Each foot of a walking space arm has two hollow plastic wings with a camera inside, and this lid closes a wing's mouth. With four on an arm, 24 are needed a year; half of the wings are mirror images of the rest.

Coordinates are from the foot's axis, in the flat plane of the mouth. The mouth lies between a round skirt of 98 mm radius and an arc of 145 mm. Its sides run from (38, 90) to (30, 142) and from (−84, 118) to (−96, 22). Bosses for 2.9 mm tapping screws stand at (24, 135), (−42, 132) and (−77, 113).

The camera looks out at (0, 118). Its ring light, 24 mm inside and 38 mm outside, ends 0.5 mm below the plane, and the 24 mm lens barrel stands 1.5 mm above it. Expect light knocks against a fixture.

A flat lid can be turned over, so one shape serves both the wings and their mirror images. That decides against any bend, rim or countersink. It is cut by laser from 1.5 mm aluminium 6061 and painted; thin plastic would be less sure to survive knocks beside the lens.

The sheet is as thick as the lens barrel is proud, so the two end flush. The window is 34 mm wide. It leaves a 5 mm band of the ring light free all round the barrel, and covers the light's outer 2 mm.

The inner edge follows the skirt at 98.3 mm radius, 0.3 mm clear of it. Between that edge and the window only 2.7 mm remain, a thin bridge that carries no load. Three 3.2 mm holes take the tapping screws.

The lid stops short of the mouth's far corner. At (−96, 22) the side would meet the inner edge at only 6°, in a needle that can prick a hand or be bent up by a knock, 93 mm from the nearest screw. So the outline ends square at y = 36, where it is 2.6 mm wide, with both corners rounded to 1 mm. This blunt end takes about five times the force to bend, but it is still 79 mm from the nearest screw, and a hard knock that catches its edge can lift it. Under the piece left off, the wing's 3 mm wall is solid, so the mouth stays covered.

The part in CadQuery (millimetres):

```python
"""Wing lid."""

import cadquery as cq

SKIRT_R = 98
WING_R, WING_LID_T = 145, 1.5
WING_SIDES = (((39, 86), (30, 142)),
              ((-84, 118), (-92, 53)))
WING_LID_SPOTS = ((24, 135), (-42, 132), (-77, 113))
CAMERA_Y = 118
WINDOW_D = 34
LID_END, LID_CORNER = 36, 1      # y of the square end, short of the needle between side and skirt


def side_point(side, y):
    """The point at height y on the line of a wing side."""
    (x0, y0), (x1, y1) = side
    return x0 + (x1 - x0) * (y - y0) / (y1 - y0), y


right, left = WING_SIDES
sector = (
    cq.Workplane("XY")
    .polyline([
        side_point(right, LID_END),
        side_point(right, 2 * WING_R),
        side_point(left, 2 * WING_R),
        side_point(left, LID_END),
    ])
    .close()
    .extrude(WING_LID_T)
)

lid = (
    cq.Workplane("XY")
    .circle(WING_R)
    .circle(SKIRT_R + 0.3)
    .extrude(WING_LID_T)
    .intersect(sector)
    .edges("|Z").edges("<Y").fillet(LID_CORNER)      # both corners of the square end
)

lid = (
    lid.faces(">Z").workplane(origin=(0, 0, 0))
    .pushPoints([(0, CAMERA_Y)]).hole(WINDOW_D)
    .faces(">Z").workplane(origin=(0, 0, 0))
    .pushPoints(WING_LID_SPOTS).hole(3.2)
)

result = lid
```
